- The pivot on which one finger of a prosthetic hand turns at the knuckle, through 92 degrees.
- All sizes are from the finger's centre plane, the same on both sides.
- Two plain bushes, bore 3.04 mm, sit in the fixed knuckle from 2.35 to 5.35 mm.
- The finger's aluminium fork has 3.0 mm reamed holes in its cheeks, from 5.55 mm to the outer faces at 8.1 mm. Each hole opens in a 90 degree countersink, 4.6 mm across.
- Nothing may stand proud of the outer faces, and the cheeks must not be drawn together: the fork has only 0.4 mm of play in all.
- Worst load: 0.9 kN across the pin, shared by both sides, when 25 kg hang on the finger.
- No seals; sweat and dust get in. Must come out for repair.
- 1,200 a year.

Each side passes 450 N from bush to cheek, 2.5 mm apart between centres, so the pin bends with 1.1 N m. Threaded ends leave a section modulus of 2.07 mm³, which gives 540 MPa. Annealed stainless would stay bent. Grade 420 can be hardened well past that and still resists sweat. The pin is turned, hardened and ground to 2.98 mm, a running fit in the bushes.

Rings or riveted ends would stand proud, so both ends are tapped M2, 4 mm deep, for countersunk screws. The pin is 14.3 mm long and ends 0.95 mm below each outer face. There a countersunk mouth, 2.5 mm across, takes the screw's cone while its head lies flush. The screws so tighten on the pin and clear the fork's countersinks by 0.1 mm; the cheeks stay free.

A 1.6 mm tapping hole runs right through, and the outer edges have 0.1 mm chamfers for assembly.

The part in CadQuery (millimetres):

```python
"""Knuckle pin."""

import cadquery as cq

PROXIMAL_L = 39
PROXIMAL = [(0, -8.1, 8.1, -11.3, 13.3, 4.6, 4), (4, -8.1, 8.1, -10.8, 14.6, 4.4, 3.4), (9, -8.1, 8.1, -9.5, 14.4, 3.8, 2.9),
            (16, -7.6, 7.6, -8.4, 12.3, 3.2, 2.8), (23, -7.1, 7.1, -7.2, 9.9, 3.1, 2.8), (29, -6.8, 6.8, -6.2, 7.8, 3.2, 3),
            (34, -6.8, 6.8, -5.2, 6.4, 3.4, 3.3), (PROXIMAL_L, -6.8, 6.8, -5.2, 5.4, 3.4, 3.4)]
SINK_D = {2: 4.4, 2.5: 5.5}

KNUCKLE_W = 2 * PROXIMAL[0][2]
PIVOT_SHANK, PIVOT_THREAD, PIVOT_MOUTH, PIVOT_CHAMFER = 2.98, 4, 2.5, 0.1
PIVOT_SUNK = (SINK_D[2] - PIVOT_MOUTH) / 2
width = KNUCKLE_W

half = width / 2 - PIVOT_SUNK
pin = (
    cq.Workplane("XY")
    .circle(PIVOT_SHANK / 2)
    .extrude(half, both=True)
    .edges("%CIRCLE")
    .chamfer(PIVOT_CHAMFER)
    .faces(">Z")
    .workplane()
    .hole(2 * 0.8)
)
for end in (">Z", "<Z"):
    pin = pin.faces(end).workplane().cskHole(2, PIVOT_MOUTH, 90, depth=PIVOT_THREAD)

result = pin
```
